- Holds a drone's power and signal distribution board while it is potted, then fixes it to a sheet-metal deck.
- Datum: the deck's top face, under the board's centre.
- Board: 80 x 100 x 1.6 mm, 3 mm corners, a 3.2 mm hole 4.5 mm in from both edges at each corner. Solder points stand up to 3 mm below it.
- Deck: 2.5 mm sheet with four 3.4 mm holes right under the board's; screws come from below.
- Compound must cover the board by 5 mm. Its plugs face up and stay reachable.
- Rain can run across the deck.
- The board carries 53 V behind 3 A fuses; a fault must not spread fire.
- 2,000 a year.

The pan is both potting mould and bracket, so it stays on the board for good. The fire demand settles the material: PC-ABS of grade V0, injection moulded.

Four feet line up with the board's holes. They lift the floor 4 mm off the deck, so water runs underneath. Inside, the same posts carry the board at 9 mm, which leaves 3.5 mm for the solder points and lets compound flow below. Pegs 3 mm across enter the board's holes, so it needs no screws before potting.

The rim stands 16.6 mm above the deck, 1 mm over the compound's level, so a normal pour doesn't spill. Walls and floor are 1.5 mm, with 0.7 mm round the board at the rim, which the walls' 1° draft narrows to 0.57 mm at the board's underside.

Each foot has a blind 2.4 mm hole, 7.5 mm deep, for a 2.9 mm tapping screw from below. Being blind, the holes can't leak compound.

The part in build123d (millimetres):

```python
"""Hub pan."""

from functools import cache
from math import radians, sin, tan
from build123d import *

DRAFT, LONG_DRAFT = 1.0, 0.6
HUB_BOARD = (80, 100)
BOARD_T = 1.6
BOARD_EDGE = 4.5
PAN_FLOOR, PAN_WALL, PAN_GAP, PAN_SEAT, POTTING = 5.5, 1.5, 0.7, 9, 5  # the last is the compound's depth over the board
Z = Vector(0, 0, 1)
SIDES = (-1, 1)


def grid(pitch, x=0, y=0):
    return [(x + i * pitch[0] / 2, y + j * pitch[1] / 2) for i in SIDES for j in SIDES]


CUT = Mode.SUBTRACT


def at_z(z):
    return Plane.XY.offset(z)


def outline(points, plane=Plane.XY, r=0):
    """A sketch through corners (u, v) or (u, v, radius)."""
    if sum(a[0] * b[1] - a[1] * b[0] for a, b in zip([points[-1], *points], points)) < 0:
        points = points[::-1]
    corners, runs = [Vector(*p[:2]) for p in points], []
    for k, (p, c) in enumerate(zip(points, corners)):
        radius = p[2] if len(p) > 2 else r
        a, b = (corners[k - 1] - c).normalized(), (corners[(k + 1) % len(corners)] - c).normalized()
        half = radians(a.get_angle(b)) / 2
        runs.append([c + a * radius / tan(half), c + (a + b).normalized() * radius * (1 / sin(half) - 1), c + b * radius / tan(half)] if radius else [c])
    edges = []
    for last, run in zip([runs[-1], *runs], runs):
        if (run[0] - last[-1]).length > 1e-6:
            edges.append(Edge.make_line(last[-1], run[0]))
        if len(run) == 3:
            edges.append(Edge.make_three_point_arc(*run))
    return plane.from_local_coords(Face(Wire(edges)))


def rectangle(u0, u1, v0, v1, plane=Plane.XY, r=0):
    return outline([(u0, v0), (u1, v0), (u1, v1), (u0, v1)], plane, r)


def panel(size, at=(0, 0), plane=Plane.XY, r=0):
    return rectangle(at[0] - size[0] / 2, at[0] + size[0] / 2, at[1] - size[1] / 2, at[1] + size[1] / 2, plane, r)


def circle(d, at=(0, 0), plane=Plane.XY):
    return Face(Wire.make_circle(d / 2, Plane(plane.from_local_coords(tuple(at[:2])), plane.x_dir, plane.z_dir)))


def pull(sketches, by, draft=0.0, mode=Mode.ADD):
    """Extrudes by a vector, narrowing by the draft."""
    faces = [f if f.normal_at().dot(by) > 0 else -f for f in (sketches if isinstance(sketches, list) else [sketches])]
    return extrude(faces, by.length, taper=draft, mode=mode)


def board_screws(size):
    return grid((size[0] - 2 * BOARD_EDGE, size[1] - 2 * BOARD_EDGE))


def pan_section(size, grow, z):
    return panel((size[0] + 2 * grow, size[1] + 2 * grow), plane=at_z(z), r=3 + grow)


PAN_RIM = PAN_SEAT + BOARD_T + POTTING + 1


@cache
def make_pan(size):
    """Stands on four feet; the posts above them carry the board, and their pegs locate it."""
    feet = board_screws(size)
    with BuildPart() as pan:
        pull(pan_section(size, PAN_GAP + PAN_WALL, PAN_RIM), Z * (PAN_FLOOR - PAN_WALL - PAN_RIM), DRAFT)
        pull(pan_section(size, PAN_GAP, PAN_RIM), Z * (PAN_FLOOR - PAN_RIM), DRAFT, CUT)
        for height in (0, PAN_SEAT):
            pull([circle(5.8, p, at_z(PAN_FLOOR - 1)) for p in feet], Z * (height - PAN_FLOOR + 1), DRAFT)
        pull([circle(3, p, at_z(PAN_SEAT)) for p in feet], Z * 2.5, DRAFT)
        pull([circle(2.4, p) for p in feet], Z * (PAN_SEAT - 1.5), LONG_DRAFT, CUT)
    return pan.part


result = make_pan(HUB_BOARD)
```
